A stepper motor drives a high-voltage capacitor through an insulating cross-slide coupling. This part is the coupling's half on the earthed motor. Sizes are in mm, heights upward from the end of the motor shaft, which points down.

- Shaft: 5 across, with a flat 2 from the axis over the lowest 15. The motor's pilot begins at height 18.
- Insulating spacer below: a cross tongue 4.95 wide and 18 long, its tip at height 4.2. A 7 eye in it surrounds the shaft's end. The tongue must slide along its length to take up offset between the shafts.
- Live metal lies 31.5 below the shaft's end; keep at least 25 of air to it.
- The motor is lowered with this part already on it, through a 22.2 hole, and must find the tongue unseen.
- Torque: up to 0.4 N m, both ways, without slip.
- 1,000 are needed a year.

The spacer insulates, so this half may be metal. Aluminium 6061 is light and takes small threads. The hub is turned, then slotted, drilled and tapped.

It is 18 mm across, like the tongue it drives, and passes the 22.2 mm hole with 2.1 mm a side. It is 13 mm long and sits flush with the shaft's end, which keeps the full 31.5 mm of air to the live side.

The slot is 5 mm wide and open at both ends, so the tongue can slide across. It is 5 mm deep, 0.8 more than the tongue reaches, so its tip stays free. A 1 mm lead-in on each side of its mouth guides the tongue in during blind assembly.

Two M3 set screws stand at 90° to each other, 8 mm above the shaft's end. One presses on the flat and takes the torque both ways, the other on the round. Neither stands out of the hub.

CAD program (OpenSCAD, mm):

```openscad
// Motor hub, drawn upside down: z = 0 is its upper end, and z = HUB_L is level with the end of the motor shaft.

$fn = 96;

EDGE = 0.3;  // broken edges
ROTOR_D = 5;
HUB_D = 18;
HUB_L = 13;
SET_SCREW_D = 3;
SET_SCREW_Z = 5;
TONGUE_W = 5;
TONGUE_LEAD_IN = 1;
TONGUE_H = 5;

bore = ROTOR_D;
eps = 0.01;

module body() {
    hull() {
        cylinder(d = HUB_D - 2 * EDGE, h = HUB_L);
        translate([0, 0, EDGE])
            cylinder(d = HUB_D, h = HUB_L - 2 * EDGE);
    }
}

// Slot along x for the tongue, widened at its mouth
module tongue_slot() {
    rotate([90, 0, 90])
        linear_extrude(2 * HUB_D, center = true)
            translate([0, HUB_L]) {
                square([TONGUE_W, 2 * TONGUE_H], center = true);
                circle(r = TONGUE_W / 2 + TONGUE_LEAD_IN, $fn = 4);
            }
}

// Two holes at right angles, each from the axis outwards
module set_screw_holes() {
    for (a = [0, 90])
        rotate([0, 0, a])
            translate([0, 0, SET_SCREW_Z])
                rotate([0, 90, 0])
                    cylinder(d = SET_SCREW_D, h = HUB_D / 2 + eps);
}

difference() {
    body();
    translate([0, 0, -eps])
        cylinder(d = bore, h = HUB_L + 2 * eps);
    tongue_slot();
    set_screw_holes();
}
```
